We need a plate that presses a friction washer, so that a camera's tilt hub turns with steady drag. The hub turns in a fixed post. Datum is the washer's outer face, with heights measured away from the post.

The washer is acetal, 32 mm outside, 24.2 inside and 1 thick, and lies loose on the post around a 24 mm bore. The hub is 23.92 mm in diameter and ends at -2.5 mm inside that bore. An M6 screw on its axis presses disc springs, 12.5 mm outside, onto your plate with 400 N, or 900 N if they are squeezed flat. A 4 m6 dowel stands out of the hub, 8.5 mm off the axis, up to +2.

The plate must turn with the hub against 1.1 N m, centre the washer, and follow 0.75 mm of wear. It works dry, indoors. Quantity: 100 a year.

The plate must turn with the hub yet slide along it, or the springs would press on the hub and not on the washer. The dowel does both. Its hole is reamed to 4.03 mm, about 0.02 mm over the pin, where a tighter hole would grip. At 8.5 mm from the axis, 1.1 N m is 130 N on the pin.

I turn it from 303 stainless, which needs no coating under a dry acetal washer. The friction face and spigot are cut in one chucking, so they run true to each other.

The disc is 32 mm across, like the washer, and 3 mm thick. The spigot is 23.92 mm in diameter and 1.5 long, so it passes through the washer and centres it. It stops 1 mm short of the hub, which covers the wear. With the spigot behind the springs the metal is 4.5 mm thick, and 900 N bends it to roughly 50 MPa. The screw's hole is 6.6 mm.

CAD program (build123d, mm):

```python
"""Thrust plate. Its friction face lies on z = 0; the spigot centres the washer, and the hub's dowel keeps the plate from turning on the screw."""

from build123d import *

EDGE = 0.5  # edge break and lead-in
HUB_D = 24
HUB_DOWEL_X = 8.5
THRUST_D, THRUST_T, THRUST_SPIGOT = 32, 3, 1.5  # the plate behind the post, keyed to the hub
HUB_RUN = 0.08
PIN_RUN = 0.03
CLEAR = {2: 2.4, 2.5: 2.9, 3: 3.4, 4: 4.5, 5: 5.5, 6: 6.6}
DOWEL_D = 4
DOWEL_SLIDE = DOWEL_D + PIN_RUN  # the thrust plate slides on its ISO 2338 m6 dowel, so that the springs press the washers
DOWN = (Align.CENTER, Align.CENTER, Align.MAX)


def hole(d, depth):
    Cylinder(d / 2, depth, align=DOWN, mode=Mode.SUBTRACT)


def half_section(*corners):
    """A turned piece's half section from its (diameter, height) corners."""
    with BuildSketch(Plane.XZ) as section:
        Polygon(*[(d / 2, z) for d, z in corners], align=None)
    return section.sketch


d = HUB_D - HUB_RUN
with BuildPart() as disc:
    revolve(half_section((CLEAR[6], -THRUST_SPIGOT), (d - 2 * EDGE, -THRUST_SPIGOT), (d, EDGE - THRUST_SPIGOT), (d, 0), (THRUST_D, 0),
                         (THRUST_D, THRUST_T - EDGE), (THRUST_D - 2 * EDGE, THRUST_T), (CLEAR[6], THRUST_T)), Axis.Z)
    with Locations((HUB_DOWEL_X, 0, THRUST_T)):
        hole(DOWEL_SLIDE, THRUST_T + THRUST_SPIGOT)

result = disc.part
```
